This plate is the visible face of a slide-in power supply and seats it on a library's panel. Positions (x, z) in mm from the centreline and underside.

- Panel room: x -64 to 62, z 0 to 88. Captive M3 screws with 4.6 shanks at (-56, 73.5), (-56, 30.5), (54.5, 52.5). A 4 mm peg stands at (-56, 13.5).
- The box behind, x ±50, takes M3 screws at (-41, 9), (28.5, 13.5), (38.5, 13.5), (22.5, 73.5).
- 60 mm fan at (-12.5, 45.5), holes on a 50 square for 5 mm countersunk self-tapping screws, blowing out.
- Mains inlet, 23 x 31 with 4.5 corners, at (33.5, 49); M3 screws 20 above and below; pushed with 60 N.
- Lamp holders needing 4.6 holes at x -46.5, z 35.5, 45.5, 55.5.
- The right rail's end, out to x 60.5 and up to z 14, is to be covered.
- Pull: 40 N at each of (-56, 73.5) and (54.5, 52.5).
- A 12 mm finger stays out.
- 20,000 a year.

Steel DC01, 1.5 thick, is stamped flat, and a second die raises the grille. It is plated with yellow zinc last, so that the cut edges are covered too.

The upper left pull point has no box screw near it. It lies 56 mm from the line through the screws at (-41, 9) and (22.5, 73.5). The grille's middle hangs on four spokes 3.5 wide, so only the metal outside the slots is counted: about 50 mm along that line, less the screw holes. Its section modulus is 50 × 1.5² / 6 = 18.75 mm³, so 40 × 56 / 18.75 = 119 MPa, under the 140 MPa at which the softest DC01 yields.

The grille stands 2.3 proud, which stiffens it. Two rings of slots, 6 wide, keep a finger out and open about 1,400 mm². The webs are 3.1 or more, twice the thickness.

Countersinks for the M3 heads are 6.2 across and 1.0 deep, leaving a 0.5 land, and the heads lie flush. The captive screws' holes are countersunk at the back, where the shanks are flared.

On the right only an ear round the screw and a foot over the rail reach out to x 60.5. The peg gets an open 5 mm hole.

CAD program (CadQuery, mm):

```python
"""Faceplate, drawn lying down: x and y here are the brief's x and z, and the front lies on z = 0 and looks to +z."""

import math
import cadquery as cq

PLATE_T, PLATE_H, PLATE_LEFT, PLATE_RIGHT, PLATE_R = 1.5, 85, -62.5, 53, 0.8
REACH = 60.5  # ear, foot and rails
EAR = (41.5, 57)
RAIL_TOP = 14
PLATE_LOW, FOOT_RAMP = 1, (43, 45.5)  # the lower edge steps down to the foot
FAN_AT, INLET_AT = (-12.5, 45.5), (33.5, 49)
THUMB_AT = [(-56, 73.5), (-56, 30.5), (54.5, 52.5)]
LAMP_X, LAMP_PITCH, LAMP_HOLE = -46.5, 10, 4.6
LOW_Z = 13.5
FLOOR_SCREWS, TOP_SCREW = [(28.5, LOW_Z), (38.5, LOW_Z)], (22.5, 73.5)
TAB_SCREW = (-41, 9)  # under the part label
PEG_AT, PEG_HOLE = (-56, LOW_Z), 5  # open, for a peg on the library's panel
DOME_H, DOME_TOP, DOME_FOOT, DOME_R = 2.3, 23.5, 28.5, 3  # the grille stands proud of the fan
SLOT_RINGS, SPOKE, SLOT_R = [(13.7, 19.7), (22.8, 28.8)], 3.5, 1.5
PLATE_SINK = (6.2, 4.2)
FAN_SINK = (7.2, 5.2)
SHANK_D = 4.6
FERRULE_HOLE = 4.7
FLARE = 0.5
FAN_S = 60
FAN_P = 50
INLET_BOSS = (23, 31)
INLET_R = 4.5
INLET_PLAY = 0.2
INLET_SCREWS = 40
LAMP_AT = [(LAMP_X, FAN_AT[1] + k * LAMP_PITCH) for k in (1, 0, -1)]
FAN_SCREWS = [(FAN_AT[0] + i * FAN_P / 2, FAN_AT[1] + j * FAN_P / 2) for j in (1, -1) for i in (-1, 1)]
INLET_SCREW_AT = [(INLET_AT[0], INLET_AT[1] + k * INLET_SCREWS / 2) for k in (1, -1)]
PLATE_SCREWS = [TAB_SCREW, *FLOOR_SCREWS, TOP_SCREW]
PLATE_OUTLINE = [(PLATE_LEFT, PLATE_LOW), (FOOT_RAMP[0], PLATE_LOW), (FOOT_RAMP[1], 0), (REACH, 0), (REACH, RAIL_TOP), (PLATE_RIGHT, RAIL_TOP),
                 (PLATE_RIGHT, EAR[0]), (REACH, EAR[0]), (REACH, EAR[1]), (PLATE_RIGHT, EAR[1]), (PLATE_RIGHT, PLATE_H), (PLATE_LEFT, PLATE_H)]


def grille_slots():
    slots = cq.Workplane("XY")
    for inner, outer in SLOT_RINGS:
        slots = slots.union(cq.Workplane("XY", origin=(0, 0, -2 * DOME_H)).circle(outer).circle(inner).extrude(4 * DOME_H))
    for angle in (45, -45):
        slots = slots.cut(cq.Workplane("XY").box(FAN_S, SPOKE, 4 * DOME_H).rotate((0, 0, 0), (0, 0, 1), angle))
    slots = slots.edges("|Z").filter(lambda e: abs(e.Center().y) > SPOKE).fillet(SLOT_R)
    return slots.translate((*FAN_AT, 0))


def dome(drop, floor):
    """All between a face of the raised grille and the level floor; drop is 0 for the front face, PLATE_T for the back."""
    shift = drop * math.tan(math.atan2(DOME_H, DOME_FOOT - DOME_TOP) / 2)
    rim = DOME_FOOT + DOME_R
    return (
        cq.Workplane("XZ")
        .polyline([(0, floor), (rim, floor), (rim, -drop), (DOME_FOOT - shift, -drop), (DOME_TOP - shift, DOME_H - drop), (0, DOME_H - drop)])
        .close()
        .revolve(360, (0, 0, 0), (0, 1, 0))
        .edges(cq.selectors.RadiusNthSelector(1)).fillet(DOME_R + drop)  # foot
        .faces(">Z").edges().fillet(DOME_R + PLATE_T - drop)  # crest
        .translate((*FAN_AT, 0))
    )


def plate_blank():
    blank = cq.Workplane("XY").polyline(PLATE_OUTLINE).close().extrude(-PLATE_T).edges("|Z").fillet(PLATE_R)
    inlet = (
        cq.Workplane("XY")
        .center(*INLET_AT)
        .rect(*(size + 2 * INLET_PLAY for size in INLET_BOSS))
        .extrude(-PLATE_T)
        .edges("|Z").fillet(INLET_R + INLET_PLAY)
    )
    return blank.cut(inlet)


front = cq.Workplane("XY")
back = cq.Workplane("YX", origin=(0, 0, -PLATE_T))  # x and y change places

plate = (
    plate_blank()
    .union(dome(0, -PLATE_T))
    .cut(dome(PLATE_T, -2 * PLATE_T))
    .cut(grille_slots())
)
plate = plate.copyWorkplane(front).pushPoints(LAMP_AT).hole(LAMP_HOLE)
plate = plate.copyWorkplane(front).pushPoints([PEG_AT]).hole(PEG_HOLE)
for places, (rim, hole) in ((FAN_SCREWS, FAN_SINK), (PLATE_SCREWS + INLET_SCREW_AT, PLATE_SINK)):
    plate = plate.copyWorkplane(front).pushPoints(places).cskHole(hole, rim, 90)
plate = (
    plate.copyWorkplane(back)
    .pushPoints([(y, x) for x, y in THUMB_AT])
    .cskHole(FERRULE_HOLE, SHANK_D + 2 * FLARE, 90)
)

result = plate
```
